At the nose of a small quadcopter a bought camera looks straight ahead, and this part holds it there; 200,000 are needed a year. The datum is the lens axis where it crosses the mid-plane of the body's grip: the module's 8 mm square holder has its front face 7.5 mm ahead of that plane, with a barrel 6.8 mm across and 3.4 mm long in front and a 6 mm ribbon leaving at the back. The lower body offers four crush ribs at 8.8 mm either side, 0.85 mm apart fore and aft, seats at 8 mm either side and 1.4 mm below the axis, and an open-topped notch 13.8 mm wide that widens to 16.4 mm from the seats up; the frame closes down 6.2 mm above the axis, and a fall of 1 m loads the 0.5 g module with about 1 N. The front end of the flight board rests on the frame just above the grip, so the push that seats its plugs, say 20 N by thumb, comes down on this part too; the seats are 1.1 mm wide.

The load of a fall is tiny, and the push on the plugs is easily borne: if one seat took all 20 N, on 1.1 x 1.05 mm, it would see 17 MPa, where ABS stands about 40. What counts is that the lens points straight without a screw. A flange 18.6 mm wide and 1.05 mm thick drops between the crush ribs, which squeeze it 0.1 mm on each face. It stands on the seats and reaches up to the frame, so it is trapped once the frame is on.

The rest is a box 13.4 mm wide and 10.2 mm high with an open back. The module goes in from behind, its barrel centred in a 7 mm hole, and is glued. The ribbon leaves through the same opening. A collar 8.8 mm across and 0.7 mm deep lengthens the hole round the barrel. Ears 16 mm wide run along both sides in the wider part of the notch.

Everything draws along the lens axis, so a plain two-part mould makes it, in ABS with 1.05 mm walls; the collar thins to 0.7 mm at its tip. Solid with the side of the box, each ear would be 2.25 mm thick, and would sink and hold up the mould. So each has a slot from inside the box, open at the back, 0.7 mm high, 1.2 mm deep and 6.25 mm long, which leaves 1.05 mm all round.

The part in CadQuery (millimetres):

```python
"""Camera housing. The brief's datum lies at (0, -21.225, 10) here; the lens looks toward -y, and z is up."""

import cadquery as cq

SMALL_WALL = 1.05
DRAFT = 1.0
PLAY = 0.1  # a side, between mouldings
SEAM = 16.2
CAMERA_W, CAMERA_H, CAMERA_FRONT, CAMERA_BACK, LENS_Z = 13.4, 10.2, -29.8, -20.7, 10.0
COLLAR_D, COLLAR_L = 8.8, 0.7
EAR_W, EAR_H, EAR_FRONT = 16.0, 2.8, -28.0
FLANGE_W = 18.6
BARREL_D = 6.8
BARREL_L = 3.4
EAR_BOTTOM = LENS_Z - EAR_H / 2
HOLDER_Y = CAMERA_FRONT + SMALL_WALL
ON_BASE = (True, True, False)


def facing_front(y):
    """A workplane on the lens's axis, whose normal points forward."""
    return cq.Workplane("XZ", origin=(0, y, LENS_Z))


def rounded_rectangle(width, height, radius):
    return cq.Sketch().rect(width, height).vertices().fillet(radius)


def make_camera_housing():
    flange_y = CAMERA_BACK - SMALL_WALL
    housing = (
        facing_front(CAMERA_BACK)
        .placeSketch(rounded_rectangle(CAMERA_W + 0.2, CAMERA_H + 0.2, 0.4))
        .extrude(CAMERA_BACK - CAMERA_FRONT, taper=DRAFT * 0.6)
    )
    ears = (
        facing_front(CAMERA_BACK)
        .rect(EAR_W, EAR_H)
        .extrude(CAMERA_BACK - EAR_FRONT, taper=DRAFT * 0.6)
    )
    # The flange stands on the lower body's seats, and the frame bears on its top
    flange = cq.Workplane(origin=(0, flange_y + SMALL_WALL / 2, EAR_BOTTOM)).box(
        FLANGE_W, SMALL_WALL, SEAM - EAR_BOTTOM, centered=ON_BASE
    )
    collar = facing_front(CAMERA_FRONT).circle(COLLAR_D / 2).extrude(COLLAR_L, taper=15)
    housing = housing.union(ears).union(flange).union(collar)

    cavity = (
        facing_front(CAMERA_BACK)
        .placeSketch(
            rounded_rectangle(CAMERA_W + 0.2 - 2 * SMALL_WALL, CAMERA_H + 0.2 - 2 * SMALL_WALL, 0.5)
        )
        .extrude(CAMERA_BACK - HOLDER_Y, taper=DRAFT * 0.6)
    )
    # A slot from inside the box cores each ear
    ear_slot = (
        facing_front(CAMERA_BACK)
        .rect(EAR_W - 2 * SMALL_WALL, EAR_H - 2 * SMALL_WALL)
        .extrude(CAMERA_BACK - EAR_FRONT - SMALL_WALL, taper=DRAFT * 0.6)
    )
    barrel = facing_front(HOLDER_Y).circle(BARREL_D / 2 + PLAY).extrude(BARREL_L)
    return housing.cut(cavity).cut(ear_slot).cut(barrel)


result = make_camera_housing()
```
